- Side wall of a flat vacuum box between a crystal furnace and the chamber above it. A round shutter swings aside within the box.
- Floor and roof: flat plates 30 mm thick, 145 mm apart, cut to follow the wall and joined to it vacuum-tight.
- Datum: the throat's axis, x = y = 0. The shutter is 524 mm across. It swings 90° about a pivot at x 345, y 330, with its centre 477 mm from the pivot, and parks at x 15, y 675.
- Two sight glasses, 100 mm across, look at the throat's axis from -148° and -48°, counted from +x, at half height.
- A hose bracket sits outside on one long side.
- Load: atmosphere outside, vacuum within; the chamber above, with its crystal, adds up to 24 kN on the roof.
- Hot argon with silicon monoxide inside. Water runs in the floor only.
- One per furnace, 30 a year.

The swinging shutter sets the width. Its edge reaches 477 + 262 = 739 mm from the pivot, so to x = -394. An inside half width of 400 mm lets it pass by 6 mm.

The outline has two half-round ends, 824 mm across outside, with centres 660 mm apart. That can be made from one 316L strip, 12 mm thick, with two rolled ends. The single seam lies in the middle of a straight side: rolls leave a strip's ends flat, so a seam in the bend would spoil the curve.

The flat sides are the weak part under vacuum. Taken as a strip that spans 145 mm, they see 0.1 × 145² / 8 / (12² / 6) = 11 MPa. Downward, the atmosphere's 108 kN and the chamber's 24 kN make 3.0 MPa on the 44,100 mm² left at the windows.

The windows are bored after the box is welded, so that welding cannot shift them. They leave 22.5 mm of wall above and below.

CAD program (OpenSCAD, mm):

```openscad
// Valve wall.

$fn = 360;

eps = 0.01;

LID_TURN = -30;
VALVE_Z = 8225;
VALVE_R = 412;
VALVE_PARK = 660;
VALVE_PLATE = 30;
VALVE_TOP = 8430;
VALVE_WALL = 12;
VALVE_WINDOWS = [-178, -78];

// A round boss or hole that points away from the z axis.
module radial(d, r0, r1, z, angle) {
    rotate([0, 0, angle])
        translate([r0, 0, z])
            rotate([0, 90, 0])
                cylinder(h = r1 - r0, d = d);
}

module valve_outline(r, lo, hi) {
    translate([0, 0, lo])
        linear_extrude(hi - lo)
            hull()
                for (y = [0, VALVE_PARK])
                    translate([0, y]) circle(r);
}

height = VALVE_TOP - VALVE_Z - 2 * VALVE_PLATE;

difference() {
    valve_outline(VALVE_R, 0, height);
    valve_outline(VALVE_R - VALVE_WALL, -eps, height + eps);
    for (angle = VALVE_WINDOWS)
        radial(100, 300, 450, height / 2, angle - LID_TURN);
}
```
